This pipe takes jetting water, 60 L/min at 20 bar, from a tee at the back of a crawler's hull to a hose at the front right. From the middle of the hull's underside, with x forward, y left and z up, the front end is at (405, -349, 174), faces forward and takes a G1/2 male adaptor with 12 mm of thread and a soft seal under its hexagon, which presses on the pipe's end face. A clamp holds the pipe on the same line at x = 75. The other end meets a bought 25 mm pipe tee with a 19 mm bore at (-335, 23, 241), coming from the right. The hull is 880 mm long and 736 mm wide, and from 135 mm up its walls slope inward to the deck, at 35° to the level. The deck is 216 mm up, and a hatch that must lift out reaches back to x = -306. The machine works in silty water and is knocked about on lorries; 40 are needed a year.

One bent tube does the job with no joint between its ends. I use 25 × 3 mm S235 tube: its 19 mm bore matches the tee and is also the tapping size for G1/2. The thread is cut straight into the front end, 15 mm deep, and 2 mm of the tube's wall remain outside it. At 20 bar that is only about 12 MPa. Water runs at 3.5 m/s.

The tube alone is too narrow for the adaptor's seal: the adaptor's collar is 27 mm across and needs a flat face of about 28 mm, and the tube gives only 25. So a steel ring 30 mm outside and 10 mm long is welded round the front end, at the ring's back edge. Ring and tube are then faced off flush, the thread is cut, and the face is kept free of paint. The ring still clears the hull by 6 mm.

From the front the pipe runs straight through the clamp to x = -257, climbs inward over the hull's rear corner, and then crosses to the tee. The crossing lies 16 mm behind the hatch and 12 mm above deck level, so the hatch lifts straight out.

Both bends have a 50 mm radius, twice the tube's diameter, so one bending die makes them. Nearly 100 mm of straight tube between them gives the bender something to grip. The pipe is welded to the tee and painted.

The part in FreeCAD (millimetres):

```python
"""Right jet pipe."""

import FreeCAD as App
import Part
from FreeCAD import Vector
from math import sin, tan

PORT = 20.955
PORT_DEPTH = 15
HULL_W = 736
HULL_T = 6
KNEE = 132
SLOPE = 35
PIPE_D, PIPE_WALL, PIPE_R, PIPE_V, PIPE_FRONT, PIPE_TURN = 25, 3, 50, 35, 405, -257
PIPE_BACK, TEE_Y, TEE_L = (-335, 245, 241), 58, 70
CLAMP = (56, 21, 20)
SEAT_RING = (30, 10)  # widens the front end for the adaptor's seal


def rounded(points, r):
    """Lines through the points, with a tangent arc of radius r at each inner corner."""
    edges, end = [], points[0]
    for before, p, after in zip(points, points[1:], points[2:]):
        a, b = (before - p).normalize(), (after - p).normalize()
        half = a.getAngle(b) / 2
        start = p + a * (r / tan(half))
        mid = p + (a + b).normalize() * (r / sin(half) - r)
        edges.append(Part.LineSegment(end, start).toShape())
        end = p + b * (r / tan(half))
        edges.append(Part.Arc(start, mid, end).toShape())
    edges.append(Part.LineSegment(end, points[-1]).toShape())
    return Part.Wire(edges)


def slope(half, turn=0, u=0, v=0, n=0):
    """A place on the outside of one of the hull's slopes: u across, v up it from the knee, n off it."""
    around = App.Placement(Vector(0, 0, 0), App.Rotation(Vector(0, 0, 1), turn))
    tilt = App.Rotation(Vector(0, 1, 0), SLOPE) * App.Rotation(Vector(0, 0, 1), 90)
    knee = App.Placement(Vector(half, 0, KNEE), tilt)
    return around * knee * App.Placement(Vector(u, v, HULL_T + n), App.Rotation())


def pipe_path(side):
    """The corners of a jet pipe, from its front end to the tee."""
    _, y, z = slope(HULL_W / 2 - HULL_T, 90, 0, PIPE_V, CLAMP[1]).Base
    x, corner, high = PIPE_BACK
    return [
        Vector(PIPE_FRONT, side * y, z),
        Vector(PIPE_TURN, side * y, z),
        Vector(x, side * corner, high),
        Vector(x, TEE_Y + side * TEE_L / 2, high),
    ]


def jet_pipe(side):
    points = pipe_path(side)
    path = rounded(points, PIPE_R)
    front = points[0]

    def swept(radius):
        profile = Part.Wire([Part.Circle(front, Vector(1, 0, 0), radius).toShape()])
        return path.makePipeShell([profile], True, False)

    tube = swept(PIPE_D / 2).cut(swept(PIPE_D / 2 - PIPE_WALL))
    # the ring, flush with the tube's end; the thread's bore opens it
    ring = Part.makeCylinder(SEAT_RING[0] / 2, SEAT_RING[1], front, Vector(-1, 0, 0))
    port = Part.makeCylinder(PORT / 2, PORT_DEPTH, front, Vector(-1, 0, 0))
    return tube.fuse(ring).cut(port).removeSplitter()


result = jet_pipe(-1)
Part.show(result)
```
